The vessel of a coffee pot holds 1.1 L at up to 100 °C, filled to about 120 mm above its standing plane, and carries all other pieces; 50,000 are needed a year. Heights are from that plane and radii from the upright axis: a spout seats on a 55 mm radius from 70 to 136 mm, its trough open to the wall from 77 mm up, 14 mm wide at 83 mm and 26 mm at 107 mm; opposite, a handle tab 20 mm wide seats at 6 to 22 mm and a hinge foot 24 mm wide from 107 mm up, following a 6 mm bend that starts at 134 mm; and a lid rests at 143 mm height, about 47 mm out, with a skirt of 44.9 mm radius hanging 3.4 mm below. The handle pulls outward at the top and presses at the bottom with 12 N each, coffee must pass to the spout at 60 mL/s, and the inside must drain and admit a hand with a brush through at least 80 mm.

One seamless cup leaves no floor seam to leak or trap coffee. I draw it from 0.6 mm stainless steel 304 in three draws with an anneal: the blank is about 290 mm with its trim, for a 110 mm cup, too much for one draw. The 6 mm heel suits drawing and ends where the handle's seat begins.

The neck is rolled in afterwards, as it is an undercut. It leaves a 90.8 mm mouth, about 0.5 mm clear of the lid's skirt all round. The rim is rolled outward to a 1.2 mm radius and shut on the shoulder, which gives a smooth seat and hides the cut edge, though a 0.05 mm slit stays beneath it. The shoulder slopes 10°, so the inverted pot drains.

The outlet is a rounded V from 77 to 113 mm height, inside the trough's width. Its 625 mm² passes about 117 mL/s with a 5 mm head, and its low point drains the spout. The floor is raised 1 mm inside a standing ring.

The part in OpenSCAD (millimetres):

```openscad
// Body.

$fn = 96;

WALL = 0.6;  // thickness of the body's sheet
SHUT = 0.05;  // what springs open again where an edge is rolled shut
BODY_R = 55;
BODY_H = 143;
HEEL_R = 6;
SHOULDER_Z = 139;
SHOULDER_R = 6;
SHOULDER_SLOPE = 10;
NECK_R = 46;  // under the lid's edge
NECK_BLEND = 1.2;
BEAD_R = 1.2;  // the rim is rolled over until its edge shuts on the shoulder
FLOOR_R = 40;  // recess inside the standing ring
FLOOR_STEP = 3;
FLOOR_RISE = 1;
FLOOR_BLEND = 4;
OUTLET_Z = 77;  // one opening behind the spout, which drains it and lets a brush in
OUTLET_H = 36;
OUTLET_R = 6;
FLANGE_TAPER = 14;

function ramp(run, angle) = [run, run * tan(angle)];
function ahead(angle) = [cos(angle), sin(angle)];
function left(angle) = [-sin(angle), cos(angle)];
function heading(a, b) = atan2(b.y - a.y, b.x - a.x);

// A line is a list of [point, heading].

// An arc that leaves start at a heading and turns to the left; to the right if negative.
function arc(start, from, turn, radius) =
    let (
        r = radius * sign(turn),
        centre = start + r * left(from),
        n = ceil(abs(turn) * $fn / 360)
    )
    [for (i = [0:n]) let (a = from + turn * i / n) [centre - r * left(a), a]];

// The rounded corner between two straights.
function fillet(before, corner, after, radius) =
    let (
        from = heading(before, corner),
        turn = heading(corner, after) - from,
        reach = radius * tan(abs(turn) / 2)
    )
    arc(corner - reach * ahead(from), from, turn, radius);

// An open polyline with its corners rounded, without its last point.
function fillet_polyline(points, radii) = [
    [points[0], heading(points[0], points[1])],
    for (i = [0:len(radii) - 1])
        each fillet(points[i], points[i + 1], points[i + 2], radii[i])
];

// The points that run at a distance to the left of a line; to its right if negative.
function parallel(line, distance) = [for (p = line) p[0] + distance * left(p[1])];

// The section of a sheet that lies along a line.
module sheet(line, thickness) {
    other = parallel(line, thickness);
    polygon([
        for (p = line) p[0],
        for (i = [len(other) - 1:-1:0]) other[i]
    ]);
}

// The body's outside from the floor's centre to the rim.
function body_line() =
    let (
        floor_points = [[0, FLOOR_RISE], [FLOOR_R, FLOOR_RISE], [FLOOR_R + FLOOR_STEP, 0], [BODY_R, 0]],
        radii = [FLOOR_BLEND, FLOOR_BLEND, HEEL_R, SHOULDER_R, NECK_BLEND],
        shoulder = [BODY_R, SHOULDER_Z],
        neck = [NECK_R, BODY_H - BEAD_R],
        line = fillet_polyline(
            [each floor_points, shoulder, shoulder + ramp(NECK_R - BODY_R, -SHOULDER_SLOPE), neck],
            radii
        ),
        bead = arc(neck, 90, -(180 + SHOULDER_SLOPE), BEAD_R - WALL),
        bead_end = bead[len(bead) - 1][0],
        down_angle = -90 - SHOULDER_SLOPE,
        down = ahead(down_angle),
        edge_end = bead_end + down * ((shoulder - bead_end) * down - SHUT)
    )
    [each line, each bead, [edge_end, down_angle]];

// The V of the outlet, before its corners are rounded.
function outlet_corners() =
    let (
        point = OUTLET_Z + OUTLET_R - OUTLET_R / sin(FLANGE_TAPER),
        top = OUTLET_Z + OUTLET_H,
        half = (top - point) * tan(FLANGE_TAPER)
    )
    [[0, point], [half, top], [-half, top]];

module outlet() {
    offset(r = OUTLET_R)
        offset(delta = -OUTLET_R)
            polygon(outlet_corners());
}

module body() {
    line = body_line();
    difference() {
        rotate_extrude($fn = 240)
            sheet(line, WALL);
        translate([-2 * BODY_R, 0, 0])
            rotate([90, 0, 90])
                linear_extrude(height = 2 * BODY_R)
                    outlet();
    }
}

body();
```
